- A pallet truck's tiller swings on this shaft by 71° at every pump stroke.
- Datum: the shaft's middle.
- Pump ears: 20 mm bores from 29 to 42 mm on either side. The ear on the operator's left has a horizontal 5 mm hole across its bore, 35.5 mm from the middle.
- Tiller: two plain bushes of 20 bore, from 11.7 to 26.7 mm on either side.
- A control chain, 3 mm thick, must cross the shaft's axis at the middle, so that pumping hardly changes its length. It comes from the tiller above, which swings rearward, and leaves to a point 14 mm ahead of the axis and 89 mm below.
- Load: 9 kN across the shaft.
- The ends pass the truck's frame in steering: at most 50 mm from the middle.
- 3,000 a year.

The chain has to run through the axis, so the shaft is cross-drilled in the middle. Two 8 mm holes meet there on a 45° slope, from upper rear to lower front. This lies between the chain's directions with the tiller up and down. The mouths are countersunk to 13 mm, so that the chain bends over a slope and not over a sharp edge.

The hole weakens the most loaded section. Each half carries 4.5 kN at a lever of 16 mm, or 73 Nm. Even with the hole in line with the load, that gives about 240 MPa. I use 42CrMo4, bought quenched and tempered, turned to 19.94 mm and black zinc plated.

The chain hole must keep its angle, so the shaft may not turn. A spring pin through a 5 mm hole, 35.5 mm from the middle, fixes it in one ear. At 88 mm long, the shaft stands 2 mm out of each ear.

The part in CadQuery (millimetres):

```python
"""Pivot shaft, from its middle: x points forward, y down and z to the operator's left."""

import cadquery as cq

RUN = 0.04  # play of a running fit, taken off the shaft
PLATING = 0.008  # black zinc on shafts, axles and pins
SHAFT_UNDER = RUN + 2 * PLATING  # they are cut this far under their bores

PIVOT_D = 20
PIVOT_HALF = 44
LEAD = 0.8

PIVOT_PIN_Y = 35.5
PIVOT_PIN_HOLE = 5
CHAIN_SLOPE = 45  # at this slope the tiller's swing changes the chain's length by less than 1
CHAIN_HOLE = 8
CHAIN_COUNTERSINK = 13

shaft = (
    cq.Workplane("XY")
    .circle((PIVOT_D - SHAFT_UNDER) / 2)
    .extrude(PIVOT_HALF, both=True)
    .faces("|Z")
    .edges()
    .chamfer(LEAD)
)

# for the chain: a through hole, countersunk at both mouths
end, r, sink = PIVOT_D / 2, CHAIN_HOLE / 2, CHAIN_COUNTERSINK / 2
chain_hole = (
    cq.Workplane("XY")
    .transformed(rotate=(0, 0, CHAIN_SLOPE))
    .polyline([
        (-end, 0),
        (-end, sink),
        (-end + sink - r, r),
        (end - sink + r, r),
        (end, sink),
        (end, 0),
    ])
    .close()
    .revolve(360, (0, 0, 0), (1, 0, 0))
)

pin_hole = (
    cq.Workplane("YZ", origin=(0, 0, PIVOT_PIN_Y))
    .circle(PIVOT_PIN_HOLE / 2)
    .extrude(PIVOT_D / 2, both=True)
)

result = shaft.cut(chain_hole).cut(pin_hole)
```
